Each robot upper arm has two cheeks, one on either side, with an opening to close on each. That makes 1,000 covers a year. Coolant splashes them and they get knocked; they carry nothing.

Take the elbow axis as origin, with x down the cheek and heights from the joint face.
- Cheek: a flat rim 10 mm wide. Its outside has a radius of 63 about the origin and 59 about x 161, joined by straight lines. M4 threads, 8.5 deep, lie at x −35, 42, 115 and 192, at ±46, ±56.5, ±54.8 and ±44 across.
- Behind one cover runs a belt drive: pulleys 67 mm across at x 0 and 165, up to 18.5 mm high. Behind the other lie an 18 mm cable bundle in its clip and two plugs, up to 16.4 mm high.
- Nothing may stand more than 30 mm above the joint face.

Rim and screws are symmetrical about the cheek's centre line, so one shape fits both sides, and 1,000 a year come from one pattern. It is sand-cast in A356 with a wall of about 4 mm, then faced, drilled, notched and painted. The joint has no gasket: the cover is fitted on liquid sealant, which keeps the coolant out.

The belt drive sets the height. It needs 18.5 mm; with 2.5 mm of air and the wall, the cover is 25 mm high. The sides rise almost straight for 11 mm and then slope in by some 16 mm, with rounds of 7 and 12 mm. The inside is still wide enough at the top for the pulleys.

Eight bosses inside carry the screws. The heads bear 9 mm above the joint, so an M4 × 16 has 7 mm of thread. They lie in 8 mm notches that open to the outside, where a key gets in and coolant runs out.

CAD program (CadQuery, mm):

```python
"""Arm cover."""

import math
import cadquery as cq

UPPER_ARM = 440
CLEAR = {3: 3.4, 4: 4.5, 5: 5.5, 6: 6.6, 8: 9}


def polar(r, angle, at=(0, 0)):
    t = math.radians(angle)
    return (at[0] + r * math.cos(t), at[1] + r * math.sin(t))


COVER_WALL = 4
COVER_BOSS = 6.8
NOTCH_W = 8
CHEEK_R = 63
CHEEK_LOW_R = 59
CHEEK_LOW = (-20, 280)
CHEEK_L = math.dist((0, UPPER_ARM), CHEEK_LOW)
CHEEK_OUT = 78
ARM_RIM_Y = 89
ARM_COVER_Y = 103
ARM_BEVEL = 16
ARM_COVER_SCREWS = [(-35, 46, 127), (42, 56.5, 90), (115, 54.8, 90), (192, 44, 55)]  # down the cheek from the elbow axis, across it, the way its notch opens
ARM_SCREW_SEAT = 87


def contour(circles, at=0, grow=0):
    """The outline round two circles at a height, larger by grow all round."""
    (ax, ay, ra), (bx, by, rb) = circles
    along = math.degrees(math.atan2(by - ay, bx - ax))
    half = math.degrees(math.acos((ra - rb) / math.dist((ax, ay), (bx, by))))
    a = lambda angle: polar(ra + grow, along + angle, (ax, ay))
    b = lambda angle: polar(rb + grow, along + angle, (bx, by))
    return (
        cq.Workplane("XY", origin=(0, 0, at))
        .moveTo(*a(half))
        .threePointArc(a(180), a(-half))
        .lineTo(*b(-half))
        .threePointArc(b(0), b(half))
        .close()
    )


def slab(circles, levels, rounds=()):
    """An outline lofted upward through levels (place, growth), with the edges at some places rounded (place, radius)."""
    wires = [contour(circles, at, grow).val() for at, grow in levels]
    body = cq.Workplane(obj=cq.Solid.makeLoft(wires, True))
    for at, radius in rounds:
        body = body.edges().filter(lambda e: abs(e.Center().z - at) < 1e-4).fillet(radius)
    return body


ARM_COVER = [(0, 0, CHEEK_R), (CHEEK_L, 0, CHEEK_LOW_R)]  # x runs down the cheek, z = 0 is the joint face
ARM_COVER_NOTCHES = [(down, side * across, side * a) for down, across, a in ARM_COVER_SCREWS for side in (1, -1)]


def arm_cover_outside():
    rim, top = ARM_RIM_Y - CHEEK_OUT, ARM_COVER_Y - CHEEK_OUT
    return slab(ARM_COVER, [(-2, 0), (rim, -0.4), (top, -ARM_BEVEL)], [(top, 12), (rim, 7)])


def arm_cover_room():
    rim, top, wall = ARM_RIM_Y - CHEEK_OUT - 1.6, ARM_COVER_Y - CHEEK_OUT - COVER_WALL, COVER_WALL
    room = slab(ARM_COVER, [(-3, -wall), (rim, -0.5 - wall), (top, -ARM_BEVEL - 1.5)], [(top, 8), (rim, 3)])
    for x, y, a in ARM_COVER_NOTCHES:  # screw bosses
        room = room.cut(slab([(x, y, COVER_BOSS), (*polar(10, a, (x, y)), COVER_BOSS + 3)], [(-4, 0), (top + 1, 0.7)]))
    return room


casting = arm_cover_outside().cut(arm_cover_room())

# joint face
casting = casting.cut(contour(ARM_COVER, grow=3).extrude(-3))

# screws
seat = ARM_SCREW_SEAT - CHEEK_OUT
screws = (
    cq.Workplane("XY", origin=(0, 0, -0.01))
    .pushPoints([(x, y) for x, y, a in ARM_COVER_NOTCHES])
    .circle(CLEAR[4] / 2)
    .extrude(seat + 1)
)
casting = casting.cut(screws)

# screws' heads
for x, y, a in ARM_COVER_NOTCHES:
    notch = [(x, y, NOTCH_W / 2), (*polar(1.5 * NOTCH_W, a, (x, y)), NOTCH_W / 2)]
    casting = casting.cut(contour(notch, seat).extrude(16))

result = casting
```
